This hub joins a hydraulic motor's shaft to a track sprocket, and passes 130 N m either way. Distances run outward from the shaft's shoulder.

- Shaft: 25 mm in diameter, ending at 43 mm, with an M8 thread in its end and an 8 × 7 × 32 key lying from 6 to 38 mm. The shoulder is 30 mm in diameter.
- Motor's mounting plate: outer face at 3 mm, with an 82.6 mm bore round the shaft.
- Sprocket: 15 mm thick, from 20 to 35 mm, with a 56 mm bore and seven 9 mm holes on a 39 mm radius for M8 × 25 screws.
- End cap: 8 mm thick, held by an M8 × 50 bolt into the shaft and two M8 × 20 bolts at 20 mm radius.
- Side cover: inner face at 88.5 mm, with a window over the shaft.

Abrasive, oily sludge. Sixty a year.

All the fits but the keyway are round and share one axis, so the hub is turned from 304, with pilot, flange face and bore in one chucking. The keyway is broached through.

A 40 mm nose, 8 mm long, reaches into the mounting plate's bore to the shaft's shoulder. The 96 mm flange starts after it and so clears the plate by 5 mm. The flange is 12 mm thick and its face at 20 mm seats the sprocket, which centres on a 55.96 mm pilot. Its seven M8 threads share 130 / 0.039 = 3.3 kN, or 480 N each.

The key's straight 24 mm bears on 3 mm of height: 10.4 kN / 72 mm² = 144 MPa at peak, below 304's yield of about 205.

The hub is 71 mm long. The M8 × 50 bolt then engages 14 mm in the shaft, and its head sits just behind the cover's window.

CAD program (FreeCAD, mm):

```python
"""Sprocket hub."""

import math
import FreeCAD as App
import Part
from FreeCAD import Vector

TEETH = 7
WIDTH, TRACK_W = 325, 130
TRACK_OUT = (WIDTH - TRACK_W) / 2
MOTOR_OUT = 59
SHAFT_D = 25
SHAFT_SHOULDER = 11
KEY_W = 8
KEYWAY_DEPTH = 3.3
SPROCKET_T = 15
HUB_D, HUB_L, HUB_NOSE_D, HUB_NOSE_L, HUB_FLANGE_D, HUB_SCREW_R, HUB_PLAY = 56, 71, 40, 8, 96, 39, 0.04
HUB_OUT = MOTOR_OUT + SHAFT_SHOULDER
HUB_SEAT = TRACK_OUT - SPROCKET_T / 2 - HUB_OUT
HUB_CAP_SCREW_R = 20
HUB_CAP_TAP = 15
COARSE = {6: 1, 8: 1.25, 10: 1.5, 12: 1.75}
LEAD_IN = 0.5


def polar(r, degrees):
    return r * math.cos(math.radians(degrees)), r * math.sin(math.radians(degrees))


def turned(*points):
    """The solid of revolution about Z of a closed profile of (radius, z) points."""
    profile = Part.makePolygon([Vector(r, 0, z) for r, z in points + points[:1]])
    return Part.Face(profile).revolve(Vector(0, 0, 0), Vector(0, 0, 1), 360)


def tapped(d, depth):
    """A blind tapped hole down from z = 0, with its core drilled three pitches deeper."""
    core, deep = (d - COARSE[d]) / 2, depth + 3 * COARSE[d]
    return turned((0, 0), (0, -deep - 0.6 * core), (core, -deep), (core, -depth), (d / 2, -depth), (d / 2, 0))


HUB_SCREWS = [polar(HUB_SCREW_R, 360 / TEETH * (k + 0.5)) for k in range(TEETH)]
HUB_CAP_SCREWS = [(0, -HUB_CAP_SCREW_R), (0, HUB_CAP_SCREW_R)]

pilot = HUB_D - HUB_PLAY
hub = turned(
    (SHAFT_D / 2, LEAD_IN), (SHAFT_D / 2 + LEAD_IN, 0),
    (HUB_NOSE_D / 2 - LEAD_IN, 0), (HUB_NOSE_D / 2, LEAD_IN),
    (HUB_NOSE_D / 2, HUB_NOSE_L),
    (HUB_FLANGE_D / 2 - LEAD_IN, HUB_NOSE_L), (HUB_FLANGE_D / 2, HUB_NOSE_L + LEAD_IN),
    (HUB_FLANGE_D / 2, HUB_SEAT - LEAD_IN), (HUB_FLANGE_D / 2 - LEAD_IN, HUB_SEAT),
    (pilot / 2, HUB_SEAT),
    (pilot / 2, HUB_L - LEAD_IN), (pilot / 2 - LEAD_IN, HUB_L),
    (SHAFT_D / 2, HUB_L),
)
keyway = Part.makeBox(SHAFT_D / 2 + KEYWAY_DEPTH, KEY_W, HUB_L, Vector(0, -KEY_W / 2, 0))  # DIN 6885 keyway
screws = [Part.makeCylinder(8 / 2, HUB_L, Vector(x, y, 0)) for x, y in HUB_SCREWS]
cap_screws = [tapped(8, HUB_CAP_TAP).translated(Vector(x, y, HUB_L)) for x, y in HUB_CAP_SCREWS]

result = hub.cut([keyway] + screws + cap_screws)
Part.show(result)
```
